A robot's forearm turns on a hollow drive, and the torch cable passes through it in a fixed guide tube. This part closes the back of the elbow casting and carries that tube. Positions (y, z) are from the forearm's axis.

- Casting: milled rear face from y = −60 to 66 and z = −78 to 78, its two corners on the +y side rounded at about 36. The opening is 110 across. M5 threads at (−44, ±63) and (48, ±63).
- Guide tube: 44 outside, with a 68 flange that has three clearance holes for M4 on a 58 circle. It reaches 195 forward of that flange and must not touch the drive's turning 46 bore, which ends at 188.
- A standoff with an M5 stud, for a cable clip, is wanted at (42, 26).
- Welding dust outside, a belt inside.
- 200 a year.

The tube has 1 mm of room all round in the turning bore, so what matters is how squarely it is held. A flat plate on the milled face does that without a machined seat of its own. It is laser-cut mild steel, powder coated.

The hole is 44.4, which leaves the tube 0.2 of play to each side, and the plate's 5.5 screw holes add 0.25. Of the 1 mm, 0.55 remains for tilt: 0.55 × 68 / 188 = 0.20 mm across the tube's flange, which a flat sheet can keep.

Thickness follows from the threads. The tube's three M4 and the standoff's M5 are tapped straight into the plate, and 4 mm gives them enough turns without weld nuts inside the belt room.

The outline is 123 × 152, just inside the casting's edge. Two corners are rounded at 26 to follow it. Four M5 screws hold the plate, so it comes off from behind.

CAD program (CadQuery, mm):

```python
"""Elbow rear plate, drawn flat about the forearm's axis: x is the brief's y, y is its z, and the outer face lies on z = 0."""

import cadquery as cq

CASE_NEAR = -60
CASE_FAR = 66
J4_BORE = 46
CLEAR = {5: 5.5}  # ISO 273, medium
J4_SLEEVE_D = J4_BORE - 2
J4_SLEEVE_CIRCLE = 58
REAR_PLATE_THICK = 4
CLIP_POST = (42, 26)

result = (
    cq.Workplane("XY")
    .box(CASE_FAR - CASE_NEAR - 3, 152, REAR_PLATE_THICK, centered=False)
    .translate((CASE_NEAR + 1, -76, 0))
    .edges("|Z").edges("<X").fillet(3)
    .edges("|Z").edges(">X").fillet(26)
    .faces(">Z").workplane(origin=(0, 0, 0))
    .hole(J4_SLEEVE_D + 0.4)
    .pushPoints([(2 + u * 46, v * 63) for u in (-1, 1) for v in (-1, 1)])
    .hole(CLEAR[5])
    .polarArray(J4_SLEEVE_CIRCLE / 2, 90, 360, 3)
    .hole(4)
    .pushPoints([CLIP_POST])
    .hole(5)
)
```
